- Holds a vacuum nozzle coaxial with a screwdriver bit and lets it float vertically.
- Datum: bit axis x = y = 0, y to the rear; z up from the nozzle's shoulder.
- Nozzle: neck 10 mm, plain for 6.5, threaded from 8.5 up, shoulder 13; a 14 mm hexagon nut clamps it from above.
- Rail block: face at y 35, 27 wide, M3 threads at x ±10, z 13.5 and 28.5; its right side is the reference.
- Limit rod, 4 mm, at x -30, y 47: a nut adjustable about z 11 carries the bracket.
- Spring post, 4 mm, at x 21, y 27: spring 7 across, 7 to 11 N down.
- The driver's leg hangs at z 39; 6 of float is wanted below it.
- Worst push on the nozzle: 340 N up.
- 300 needed yearly.

Bit and nozzle must share an axis, so the bracket locates itself on the block. Its 13 mm thick back lies on the block's face, and a 3 mm shoulder bears on the reference side. The nozzle's 10 mm seat is reamed.

A tongue 22 mm wide and 8 mm thick reaches forward to the nozzle. With 340 N at 22 mm from the back it sees 340 × 22 / 235 = 32 MPa. The hexagon nut has room to turn in front of the back.

The back ends at z 33, which leaves the 6 mm of float under the driver's leg. Its top is the spring's seat, and a 4.5 mm hole through it clears the post. On the left an arm, also 8 mm thick, reaches back beside the block, with an eye that rests on the rod's nut.

It is milled from 6061 in three directions, so the inner corners keep cutter radii of 3.2 and 4.2 mm. Then it is tumbled and left bare.

The model, in CadQuery:

```python
"""Nozzle bracket. A tongue for the nozzle, a back that lies on the block and against the block's side, and an eye that rests on the limit rod's nut. The bit's axis stands at x = 0, y = -111, the nozzle's shoulder at z = -29."""

import cadquery as cq

CLEAR = {3: 3.4, 4: 4.5, 5: 5.5, 6: 6.6, 8: 9}
LEAD_IN = 0.5
MGN12C = dict(w=12, h=8, pitch=25, screw=3, sink=(6, 4.5), W=27, H=13, L=34.7, gap=3, holes=(20, 15), thread=3, deep=3.5)
MGN12H = MGN12C | dict(L=45.4, holes=(20, 20))  # the driver's longer block; only the width and height, alike in both, are used here
FLOAT_LUG_Y = -68.5
FLOAT_SEAT_Y = -63
FLOAT = 6
FLOAT_Y = FLOAT_SEAT_Y - MGN12H["H"]
NOZZLE_BLOCK_Z = -8
DATUM_X, DATUM_H = MGN12H["W"] / 2, 3  # the shoulder lies against the reference side of the block
FLOAT_SENSOR = (-60, 55)
BIT_Y = -111
LEG_Z = (10, FLOAT_SENSOR[1] - 1)
NOZZLE_PLATE_Z, NOZZLE_EYE_Z, NOZZLE_BACK_HALF, NOZZLE_BACK_T = (-29, -21), (-18, -10), 26, 13
NOZZLE_BACK_TOP = LEG_Z[0] - FLOAT
LIMIT_ROD = (-30, -64)
GUIDE_POST = (21, -84)
NECK_D = 10

EYE_X, EYE_Y = (LIMIT_ROD[0] - 6, -15), (FLOAT_LUG_Y, LIMIT_ROD[1] + 6)

low, top = NOZZLE_PLATE_Z
half, back, tongue = NOZZLE_BACK_HALF, FLOAT_Y - NOZZLE_BACK_T, 11

plate = (
    cq.Workplane("XY", origin=(0, 0, low))
    .polyline([
        (-tongue, BIT_Y - tongue), (tongue, BIT_Y - tongue), (tongue, back), (half, back),
        (half, FLOAT_Y), (-half, FLOAT_Y), (-half, back), (-tongue, back),
    ])
    .close()
    .extrude(top - low)
    .edges("|Z and <Y").fillet(6)
    .edges(cq.selectors.BoxSelector((-tongue - 1, back - 1, low - 1), (tongue + 1, back + 1, top + 1))).fillet(4.2)
)
back_wall = cq.Workplane("XY", origin=(-half, back, top)).box(
    2 * half, NOZZLE_BACK_T, NOZZLE_BACK_TOP - top, centered=False
)
shoulder = cq.Workplane("XY", origin=(DATUM_X, FLOAT_Y, low)).box(
    half - DATUM_X, DATUM_H, NOZZLE_BACK_TOP - low, centered=False
)

# The arm that reaches back from the bracket to the limit rod.
eye_mid = sum(NOZZLE_EYE_Z) / 2
eye_arm = (
    cq.Workplane("XY", origin=(0, 0, NOZZLE_EYE_Z[0]))
    .polyline([
        (EYE_X[1], FLOAT_Y), (EYE_X[1], EYE_Y[1]), (EYE_X[0], EYE_Y[1]),
        (EYE_X[0], EYE_Y[0]), (-half, EYE_Y[0]), (-half, FLOAT_Y),
    ])
    .close()
    .extrude(NOZZLE_EYE_Z[1] - NOZZLE_EYE_Z[0])
    .edges("|Z and <X").fillet(4)
    .edges(cq.selectors.NearestToPointSelector((EYE_X[1], EYE_Y[1], eye_mid))).fillet(2)
    .edges(cq.selectors.NearestToPointSelector((-half, EYE_Y[0], eye_mid))).fillet(3.2)
)

bracket = plate.union(back_wall).union(shoulder).union(eye_arm)

bracket = (
    bracket.copyWorkplane(cq.Workplane("XY", origin=(0, BIT_Y, top)))
    .pushPoints([(0, 0)])
    .hole(NECK_D)
    .edges(cq.selectors.NearestToPointSelector((0, BIT_Y, low)))
    .chamfer(LEAD_IN)
)
bracket = (
    bracket.copyWorkplane(cq.Workplane("XY", origin=(0, 0, NOZZLE_BACK_TOP)))
    .pushPoints([LIMIT_ROD, GUIDE_POST])
    .hole(CLEAR[4])
)
bracket = (
    bracket.copyWorkplane(cq.Workplane("ZX", origin=(0, FLOAT_Y, NOZZLE_BLOCK_Z)))
    .rarray(MGN12C["holes"][1], MGN12C["holes"][0], 2, 2)
    .hole(CLEAR[3], NOZZLE_BACK_T)
)

result = bracket
```
